Design the back half of a toy robot's yellow body, 50,000 a year, which meets the front half at y = 0 (z from the table, y backward, x to the robot's left): a trunk of 34 mm radius from z = 45, a half-sphere dome centred at z = 87.5, and rigid arms reaching x = ±42.9. Screws from behind enter the front half at (±37, z 52.6) and (0, z 117.3), a 1.5 mm floor at z = 46.5 passes on part of a 50 N downward pull, and a level board of 28 mm radius lies at z = 101.3 to 102.3. The back must let out sound from a 32 mm speaker centred at z = 71.8, pressed on a foam ring, let a 3 × 2.8 mm switch knob slide 2 mm at z = 98.9, and admit a micro-USB plug with a 10.6 × 8.5 mm grip to a socket at z = 100, 26.2 mm from the axis and turned 37° to the left.

The show surface needs coloured plastic and many openings, so I use yellow ABS, moulded and drawn straight backward. Every hole lies along that draw, which avoids side actions.

The wall is 1.7 mm. The socket sits at 37°, so its recess could trap the mould; its inner side therefore runs along the draw instead of square to the socket. The recess is 12.4 mm wide at its floor and 9 mm high, enough for the largest grip, and its floor is 1 mm thick. The hidden face of that inner side, within the body, leans 1.6° with the draw, parallel to the recess's own face, which keeps that side 1.2 mm thick. Leaning as much the other way, it would catch the core by up to 0.13 mm.

Thirteen 1.8 mm holes let the sound out inside a collar that seats the foam ring. The switch slot is 7 × 3.3 mm, leaving 1 mm beyond the knob at each end of travel.

Ledges up to 2.2 mm deep hold the floor. Three notched ribs slide over the board's edge as the shell goes on. A 0.7 mm tongue along the seam locates the front half, and the screw heads sit in wells.

The model, in FreeCAD:

```python
"""Rear shell."""

import math
import FreeCAD as App
import Part
from FreeCAD import Vector

DRAFT = 0.6  # degrees, on ribs, bosses and hidden faces
PLAY = 0.1  # a side, between mouldings that locate each other
FIT = 0.15  # a side, where that is across the whole body
RIB = 1.2
CLEAR_D = 2.2
WELL_D = 4.4
BODY_R, DOME_Z, UNDER_Z = 34, 87.5, 45
FACE_Y, FACE_EDGE, UNDER_EDGE = -19.5, 1.5, 0.4
WALL, FACE_WALL = 1.7, 1.5  # the face is thinner, to let the light through
ROOM_R, ROOM_Y = BODY_R - WALL, FACE_Y + FACE_WALL
TONGUE_T, TONGUE_H = 0.7, 1  # lip along the seam
FLOOR_Z, FLOOR_T, LEDGE = 46.5, 1.5, 2.2  # the floor lies in a groove of both shells
FLOOR_TOP = FLOOR_Z + FLOOR_T
TONGUE_Z = FLOOR_TOP + 2
SEAM_W, SEAM_DEPTH, SEAM_Z = 0.2, 0.2, 97.5  # shadow line over the crown
ARM_ROOT, ARM_X, ARM_CROWN, ARM_EDGE, ARM_BLEND, ARM_WALL = 30, 40.2, 50, 0.7, 1.2, 1.7
SHOULDER_R, SHOULDER_Z, ELBOW_TOP, ELBOW_Z, FOREARM_HALF = 8, 86.7, 77, 71.5, 4.8
STUD_X, STUD_HALF, STUD_TOP, STUD_EAVE, STUD_CHIN, STUD_FOOT = 42.9, 2.9, 88.4, 87, 82.5, 78.5
SPINE_X, SPINE_HALF, ROD_X, ROD_HALF, BEAD_Z, BEAD_R = 41, 2.6, 41.9, 1.1, 77.6, 1.35
HAND_X, HAND_SIDE_X, HAND_HALF, HAND_TOP, KNUCKLE_Z = 42.2, 39.6, 5.7, 56.8, 51.5
WRIST_X, WRIST_Z, CROWN_Z = 37, 52.6, 117.3
WELL_FLOOR = 1.9
SOUND_Z, SOUND_D, SOUND_RINGS, MOUTH_EDGE = 71.8, 1.8, ((6.3, 4), (12.6, 8)), 0.4
SWITCH_Z, SWITCH_SLOT = 98.9, (7, 3.3)
USB_TURN, USB_FLOOR, USB_WALL = 37, 27.3, 1  # the recess faces outward, so many degrees from the back
RECESS_HALF, RECESS_H = 6.2, 9
SPEAKER_D = 32
SEAT_Y = 27.4
SEAT_R = 14.7
BOARD_Z, BOARD_T, BOARD_R, BOARD_GRIP, BOARD_LEAD_IN = 101.3, 1, 28, 2.2, 0.9
USB_SIZE = (7.5, 2.5, 5.2)
USB_Z = BOARD_Z - USB_SIZE[1] / 2


def slope(length, angle=DRAFT):
    return length * math.tan(math.radians(angle))


def prism(points, direction):
    """A polygon, extruded."""
    points = [Vector(p) for p in points]
    return Part.Face(Part.makePolygon(points + points[:1])).extrude(Vector(direction))


def bowed_face(points, middle):
    """A polygon whose closing side is an arc through the middle point."""
    points = [Vector(p) for p in points]
    arc = Part.Arc(points[-1], Vector(middle), points[0]).toShape()
    return Part.Face(Part.Wire(Part.makePolygon(points).Edges + [arc]))


def drafted_box(x0, x1, z0, z1, y, length, angle=DRAFT):
    """A block that narrows from y on, backward or (with a negative length) forward."""
    inset = slope(abs(length), angle)
    wide = (x0, x1, z0, z1)
    narrow = (x0 + inset, x1 - inset, z0 + inset, z1 - inset)
    near, far = (wide, narrow) if length > 0 else (narrow, wide)
    y0, y1 = sorted((y, y + length))
    return Part.makeWedge(near[0], y0, near[2], far[2], far[0], near[1], y1, near[3], far[3], far[1])


def drafted_disc(radius, x, y, z, length):
    """A round that narrows from y on, backward or (with a negative length) forward."""
    high = abs(length)
    return Part.makeCone(radius, radius - slope(high), high, Vector(x, y, z), Vector(0, math.copysign(1, length), 0))


def both_sides(shape):
    return [shape, shape.rotated(Vector(0, 0, 0), Vector(0, 0, 1), 180)]


def capsule(radius, face_y):
    """Trunk and dome, cut flat for the face, and long enough to be trimmed below."""
    low = UNDER_Z - 6
    bend = radius * math.sqrt(0.5)
    profile = bowed_face(
        [(0, 0, DOME_Z + radius), (0, 0, low), (0, -radius, low), (0, -radius, DOME_Z)],
        (0, -bend, DOME_Z + bend),
    )
    body = profile.revolve(Vector(0, 0, 0), Vector(0, 0, 1), 360)
    return body.cut(Part.makeBox(4 * radius, radius, 200, Vector(-2 * radius, face_y - radius, 0)))


def on_trunk(point):
    return abs(math.hypot(point.x, point.y, max(point.z - DOME_Z, 0)) - BODY_R) < 0.01


def at_arm_root(point):
    return on_trunk(point) and abs(point.y) < SHOULDER_R + 1 < abs(point.x)


def arm_outline(x, inset, bottom):
    """Shoulder, elbow and forearm, seen from the side."""
    wide, narrow = SHOULDER_R - inset, FOREARM_HALF - inset
    flank = [(wide, SHOULDER_Z), (wide, ELBOW_TOP + inset / 4), (narrow, ELBOW_Z + inset / 4), (narrow, bottom)]
    points = [(x, y, z) for y, z in flank] + [(x, -y, z) for y, z in reversed(flank)]
    return bowed_face(points, (x, 0, SHOULDER_Z + wide))


def arm():
    """The left arm: a crowned plate and a pointed hand."""
    axis = Vector(ARM_X - ARM_CROWN, 0, 0)
    crown = Part.makeCylinder(ARM_CROWN, 2 * SHOULDER_Z, axis).rotated(axis, Vector(0, 0, 1), 180)
    plate = arm_outline(ARM_ROOT, 0, HAND_TOP - 2).extrude(Vector(HAND_X - ARM_ROOT, 0, 0)).common(crown)
    outside = max(plate.Faces, key=lambda f: f.CenterOfMass.x)
    plate = plate.makeFillet(ARM_EDGE, [e for e in outside.Edges if e.CenterOfMass.z > HAND_TOP])

    eave = HAND_TOP - slope(HAND_HALF, 2)
    side_view = [(0, HAND_TOP), (-HAND_HALF, eave), (-HAND_HALF, KNUCKLE_Z), (0, UNDER_Z - 1.6), (HAND_HALF, KNUCKLE_Z), (HAND_HALF, eave)]
    hand = prism([(ARM_ROOT, y, z) for y, z in side_view], (HAND_X - ARM_ROOT + 1, 0, 0))
    wide = HAND_HALF + 0.3
    plan = bowed_face(
        [(HAND_SIDE_X, wide, 0), (ARM_ROOT, wide, 0), (ARM_ROOT, -wide, 0), (HAND_SIDE_X, -wide, 0)],
        (HAND_X, 0, 0),
    )
    hand = hand.common(plan.extrude(Vector(0, 0, SHOULDER_Z)))
    outside = [f for f in hand.Faces if isinstance(f.Surface, Part.Cylinder)][0]
    hand = hand.makeFillet(0.5, outside.Edges)
    return plate.fuse(hand)


def arm_trim():
    """The stud on the shoulder, and the stepped rib that runs down to the hand."""
    base = ARM_X - 1.2
    outline = [(0, STUD_TOP), (-STUD_HALF, STUD_EAVE), (-STUD_HALF, STUD_CHIN), (-SPINE_HALF + 0.5, STUD_FOOT),
               (SPINE_HALF - 0.5, STUD_FOOT), (STUD_HALF, STUD_CHIN), (STUD_HALF, STUD_EAVE)]
    stud = prism([(base, y, z) for y, z in outline], (STUD_X - base, 0, 0))
    chin = [(STUD_X, STUD_CHIN), (ARM_X, STUD_FOOT), (STUD_X + 1, STUD_FOOT), (STUD_X + 1, STUD_CHIN)]
    stud = stud.cut(prism([(x, -SHOULDER_R, z) for x, z in chin], (0, 2 * SHOULDER_R, 0)))
    stud = stud.makeFillet(0.5, [e for e in stud.Edges if e.CenterOfMass.x > ARM_X + 1])

    parts = []
    for x, half, top, edge in ((SPINE_X, SPINE_HALF, STUD_CHIN + 1, 0.7), (ROD_X, ROD_HALF, BEAD_Z, 0.8)):
        rib = Part.makeBox(x - base + 1, 2 * half, top - HAND_TOP + 1, Vector(base - 1, -half, HAND_TOP - 1))
        parts.append(rib.makeFillet(edge, [e for e in rib.Edges if e.BoundBox.ZLength > 1]))
    centre = Vector(ROD_X + 0.2 - BEAD_R, 0, BEAD_Z)
    parts.append(Part.makeSphere(BEAD_R, centre).rotated(centre, Vector(0, 0, 1), 180))
    return stud.fuse(parts)


def skin():
    """The whole outside of the body."""
    body = capsule(BODY_R, FACE_Y)
    face = min(body.Faces, key=lambda f: f.CenterOfMass.y)
    body = body.makeFillet(FACE_EDGE, [e for e in face.Edges if e.CenterOfMass.z > UNDER_Z])
    body = body.fuse(both_sides(arm()))
    roots = [e for e in body.Edges
             if all(at_arm_root(v.Point) for v in e.Vertexes)
             and at_arm_root(e.discretize(3)[1])
             and e.CenterOfMass.z > UNDER_Z - 3]
    body = body.makeFillet(ARM_BLEND, roots)
    body = body.fuse(both_sides(arm_trim()))

    reach = BODY_R + 1
    below = [(0, UNDER_Z), (-reach, UNDER_Z + slope(reach)), (-reach, 0), (reach, 0), (reach, UNDER_Z + slope(reach))]
    body = body.cut(prism([(-STUD_X - 1, y, z) for y, z in below], (2 * (STUD_X + 1), 0, 0)))
    underside = [f for f in body.Faces if isinstance(f.Surface, Part.Plane) and f.BoundBox.ZMax < UNDER_Z + 1]
    rim = [e for f in underside for e in f.Edges if e.Length < 2 * BODY_R or abs(e.CenterOfMass.y) > 1]
    return body.makeFillet(UNDER_EDGE, rim)


def seam_band(inner, outer, length, low=TONGUE_Z):
    """A strip along the seam, from above the floor on one side over the crown to the other."""
    bands = []
    for radius in (outer, inner):
        face = bowed_face(
            [(radius, 0, DOME_Z), (radius, 0, low), (-radius, 0, low), (-radius, 0, DOME_Z)],
            (0, 0, DOME_Z + radius),
        )
        bands.append(face.extrude(Vector(0, length, 0)))
    return bands[0].cut(bands[1])


def seam_line():
    """The fine groove where the shells meet over the crown."""
    groove = seam_band(BODY_R - SEAM_DEPTH, BODY_R + 1, SEAM_W)
    return groove.common(Part.makeBox(80, 2, 40, Vector(-40, -1, SEAM_Z)))


def hand_hollow():
    """Cores the left hand out below the screw's well"""
    half, top = HAND_HALF - FACE_WALL, WRIST_Z - WELL_D / 2 - RIB
    hollow = drafted_box(BODY_R + PLAY, HAND_X, UNDER_Z + ARM_WALL, top, 0, half, 2)
    side_view = [(0, UNDER_Z + 1), (half, KNUCKLE_Z + 0.5), (half, HAND_TOP), (-half, HAND_TOP), (-half, KNUCKLE_Z + 0.5)]
    hollow = hollow.common(prism([(ARM_ROOT, y, z) for y, z in side_view], (HAND_X - ARM_ROOT, 0, 0)))
    plan = [(ARM_ROOT, 0, 0), (HAND_X - FACE_WALL, 0, 0), (HAND_SIDE_X - 0.3, half, 0), (ARM_ROOT, half, 0)]
    return hollow.common(prism(plan, (0, 0, HAND_TOP)))


def arm_pocket():
    """The hollow of the left arm"""
    low = WRIST_Z + WELL_D / 2 + ARM_WALL
    pocket = arm_outline(BODY_R - 1, ARM_WALL, low - 1).extrude(Vector(STUD_X - BODY_R, 0, 0))
    pocket = pocket.common(drafted_box(BODY_R + PLAY, ARM_X - ARM_WALL, low, SHOULDER_Z + SHOULDER_R, 0, SHOULDER_R, 2))
    stud = Part.makeBox(STUD_X - ARM_WALL - BODY_R - 2, STUD_HALF - ARM_WALL, STUD_EAVE - 1 - STUD_CHIN,
                        Vector(BODY_R + 2, 0, STUD_CHIN))
    return pocket.fuse([stud, hand_hollow()])


def half_shell():
    """The hollow rear half of the skin, with the groove for the floor."""
    room = capsule(ROOM_R, ROOM_Y)
    for low, high in ((0, FLOOR_Z - PLAY), (FLOOR_TOP + PLAY, FLOOR_TOP + PLAY + RIB)):
        ledge = Part.makeCylinder(BODY_R, high - low, Vector(0, 0, low))
        ledge = ledge.cut(Part.makeCylinder(ROOM_R, high - low, Vector(0, -LEDGE, low)))
        room = room.cut(ledge)
    shell = skin().common(Part.makeBox(100, 50, 130, Vector(-50, 0, 0)))
    shell = shell.cut(room)
    pocket = arm_pocket()
    return shell.cut([pocket, pocket.mirror(Vector(0, 0, 0), Vector(1, 0, 0))])


def board_clip(x):
    """A notched rib that slides over the main board's edge as the shell goes on"""
    edge = math.sqrt(BOARD_R**2 - (abs(x) - RIB / 2) ** 2)
    tip, low, high = edge - BOARD_GRIP, BOARD_Z - PLAY, BOARD_Z + BOARD_T + PLAY
    half, middle = (RIB + 0.1) / 2, BOARD_Z + BOARD_T / 2
    clip = drafted_box(x - half, x + half, middle - 3.2, middle + 3.2, tip + 8, -8)
    notch = [(tip, low - BOARD_LEAD_IN), (tip + 1.2, low), (edge + FIT, low), (edge + FIT, high), (tip + 1.2, high), (tip, high + BOARD_LEAD_IN)]
    return clip.cut(prism([(x - RIB, y, z) for y, z in notch], (2 * RIB, 0, 0)))


def in_wall(features):
    """Ribs and bosses, cut off in the middle of the shell's wall."""
    core = capsule(BODY_R - WALL / 2, FACE_Y + FACE_WALL / 2)
    return [feature.common(core) for feature in features]


SHELL_SCREWS = [(-WRIST_X, WRIST_Z), (WRIST_X, WRIST_Z), (0, CROWN_Z)]


def usb_recess(grow=0, behind=0):
    """The pocket for the plug's grip; its inner side runs along the draw."""
    rotation = App.Rotation(Vector(0, 0, 1), -USB_TURN)
    turn = lambda across, out: rotation.multVec(Vector(across, out, DOME_Z))
    floor, half = USB_FLOOR - behind, RECESS_HALF + grow
    inner_x = turn(-RECESS_HALF, USB_FLOOR).x - grow
    inner = turn((inner_x - turn(0, floor).x) / turn(1, 0).x, floor)
    far = BODY_R + 4
    # recess and hidden block both widen backward, so that neither half of the mould is caught
    plan = [inner, turn(half, floor), turn(half, far), Vector(inner.x - slope(10, 2), far, DOME_Z)]
    pocket = prism(plan, (0, 0, BODY_R))
    near_h, far_h = RECESS_H / 2 + grow - 0.1, RECESS_H / 2 + grow + 0.4
    side_view = [(0, 10, USB_Z - near_h), (0, far, USB_Z - far_h), (0, far, USB_Z + far_h), (0, 10, USB_Z + near_h)]
    return pocket.common(prism(side_view, (far, 0, 0)))


def crown_well(grow=0):
    """The sunk seat of the screw in the crown."""
    depth = BODY_R - max(WELL_FLOOR - 2 * grow, 0)
    return drafted_disc(WELL_D / 2 + grow + slope(BODY_R), 0, BODY_R, CROWN_Z, -depth)


def make_rear_shell():
    depth = BODY_R - SEAT_Y + 3
    lug_x, lug_half = SPEAKER_D / 2 + 0.6, (RIB + 0.2) / 2
    lug = drafted_box(lug_x - 1.2, lug_x + 1.2, SOUND_Z - lug_half, SOUND_Z + lug_half, BODY_R, -depth)
    lugs = [lug.rotated(Vector(0, 0, SOUND_Z), Vector(0, 1, 0), angle) for angle in (45, 135, 225, 315)]
    seat = drafted_disc(SPEAKER_D / 2 + 0.2, 0, BODY_R, SOUND_Z, -depth).fuse(lugs)
    seat = seat.cut(Part.makeCylinder(SPEAKER_D / 2 + 0.15, 4, Vector(0, SEAT_Y, SOUND_Z), Vector(0, -1, 0)))
    seat = seat.cut(drafted_disc(SEAT_R, 0, SEAT_Y, SOUND_Z, BODY_R - SEAT_Y))
    inside = [seat, crown_well(RIB), usb_recess(RIB, USB_WALL)] + [board_clip(x) for x in (-20, -5.6, 5.6)]

    shell = half_shell().fuse(in_wall(inside))
    shell = shell.fuse(seam_band(ROOM_R, ROOM_R + TONGUE_T, -TONGUE_H)).removeSplitter()
    shell = shell.cut([crown_well(), usb_recess(), seam_line()])
    shell = shell.cut([drafted_disc(WELL_D / 2, x, HAND_HALF + 2, z, WELL_FLOOR - HAND_HALF - 2) for x, z in SHELL_SCREWS[:2]])
    shell = shell.cut([Part.makeCylinder(CLEAR_D / 2, WELL_FLOOR + 1, Vector(x, 0, z), Vector(0, 1, 0)) for x, z in SHELL_SCREWS])

    back_y, through = BODY_R + 1, BODY_R / 2 + 1
    openings = []
    for radius, count in ((0, 1),) + SOUND_RINGS:
        for i in range(count):
            angle = 2 * math.pi * i / count
            centre = Vector(radius * math.cos(angle), back_y, SOUND_Z + radius * math.sin(angle))
            openings.append(Part.makeCylinder(SOUND_D / 2, through, centre, Vector(0, -1, 0)))
    width, height = SWITCH_SLOT
    openings.append(Part.makeBox(width, through, height, Vector(-width / 2, back_y - through, SWITCH_Z - height / 2)))
    usb_x = (USB_FLOOR - USB_WALL / 2) * math.sin(math.radians(USB_TURN))
    plug = [(-3.3, -1.3), (3.3, -1.3), (3.3, 0.4), (2.5, 1.3), (-2.5, 1.3), (-3.3, 0.4)]  # micro-USB B plug
    openings.append(prism([(usb_x + x, back_y, USB_Z + z) for x, z in plug], (0, -through, 0)))
    shell = shell.cut(openings)

    back = [f for f in shell.Faces
            if isinstance(f.Surface, (Part.Cylinder, Part.Sphere)) and all(on_trunk(v.Point) for v in f.Vertexes)]
    mouths = [wire for face in back for wire in face.Wires
              if not wire.isSame(face.OuterWire) and wire.CenterOfMass.y > BODY_R / 2]
    return shell.makeFillet(MOUTH_EDGE, [edge for wire in mouths for edge in wire.Edges])


result = make_rear_shell()
Part.show(result)
```
